A spraying drone's arms fold sideways for transport, and this part is the upright pivot of one arm. It passes through two aluminium plates, each 1.5 mm thick with a 5.1 mm hole, whose inner faces are 42 mm apart; between them turns the arm's end, 41.7 mm tall and bored 5.1 mm, through up to 105 degrees by hand. In flight a separate lock carries the arm, but folded on a truck the pivot holds about 0.6 kg at 0.4 m, with jolts of 3 g. It must not work loose, must come out with hand tools when an arm is replaced, and lives in pesticide, dust and rinse water. We need 40,000 a year.

The jolt makes 0.6 x 9.81 x 3 x 0.4 = 7 N m, which the plates take as a pair of forces of about 160 N. Over a 5 mm pin that is 8 MPa in shear, so strength is no problem and corrosion picks the material: stainless steel 304, passivated.

At 40,000 a year the pin is formed from 5 mm wire on a header with several dies and its thread rolled, with no turning. Before rolling, the M4 end must come down to 3.5 mm, half the wire's area, which is too much for one open die in this steel: two dies take it to 4.2 and then to 3.5 mm, about 30% each, and two blows make the head. The head is 9 mm across and 2.8 mm high, with a 3 mm hex socket.

The plates' outer faces are 45 mm apart. The 5 mm shoulder is 44.2 mm long, so it stops 0.8 mm short and a lock nut on the M4 end seats on the plate, not on the shoulder. The price is that only 0.7 mm of shoulder bears in the far plate: 160 / (5 x 0.7) = 46 MPa, which the aluminium stands. The M4 end reaches 7 mm past the plate, enough for a 5 mm lock nut.

CAD program (build123d, mm):

```python
"""Hinge pin."""

from build123d import *

FORK_H = 21
FORK_PLATE_T = 1.5
PIN_D = 5
SUB = Mode.SUBTRACT


def outline(points, r=0, inset=0):
    """A polygon, moved inward by inset, with corners of radius r."""
    turning = sum(a[0] * b[1] - b[0] * a[1] for a, b in zip(points, [*points[1:], points[0]]))
    with BuildSketch() as sketch:
        Polygon(*(points if turning > 0 else points[::-1]), align=None)
        if inset:
            offset(amount=-inset, kind=Kind.INTERSECTION)
        if r:
            fillet(sketch.vertices(), r)
    return sketch.sketch


def pad(sketch, z0, z1, draft=0, on=Plane.XY, mode=Mode.ADD):
    """Extrudes a sketch from z0 to z1, narrowing by the draft."""
    return extrude(on.offset(z0) * sketch, amount=z1 - z0, taper=draft, mode=mode)


def turned(profile, on=Plane.XY, mode=Mode.ADD):
    """Revolves (radius, height) points about the plane's z; a third number rounds that corner."""
    with BuildSketch() as section:
        add(outline([point[:2] for point in profile]))
        for r, z, *rounding in profile:
            if rounding:
                fillet(section.vertices().sort_by_distance((r, z, 0))[0], rounding[0])
    return revolve(on.location * (Plane.XZ * section.sketch), Axis(on.origin, on.z_dir), mode=mode)


def hexagon(across):
    with BuildSketch() as sketch:
        RegularPolygon(across / 2, 6, major_radius=False)
    return sketch.sketch


PIN_GRIP, PIN_THREAD_L, PIN_HEAD_D, PIN_HEAD_H = 2 * (FORK_H + FORK_PLATE_T), 7, 9, 2.8


def hinge_pin_profile(thread_d=4):
    """A shoulder bolt with a socket head and an M4 end."""
    shoulder, tip = 0.8 - PIN_GRIP, -PIN_GRIP - PIN_THREAD_L
    return [(0, tip), (thread_d / 2, tip), (thread_d / 2, shoulder), (PIN_D / 2, shoulder), (PIN_D / 2, 0), (PIN_HEAD_D / 2, 0), (PIN_HEAD_D / 2, 1.4), (3, PIN_HEAD_H), (0, PIN_HEAD_H)]


with BuildPart() as pin:
    turned(hinge_pin_profile())
    pad(hexagon(3), PIN_HEAD_H - 2, PIN_HEAD_H, mode=SUB)

result = pin.part
```
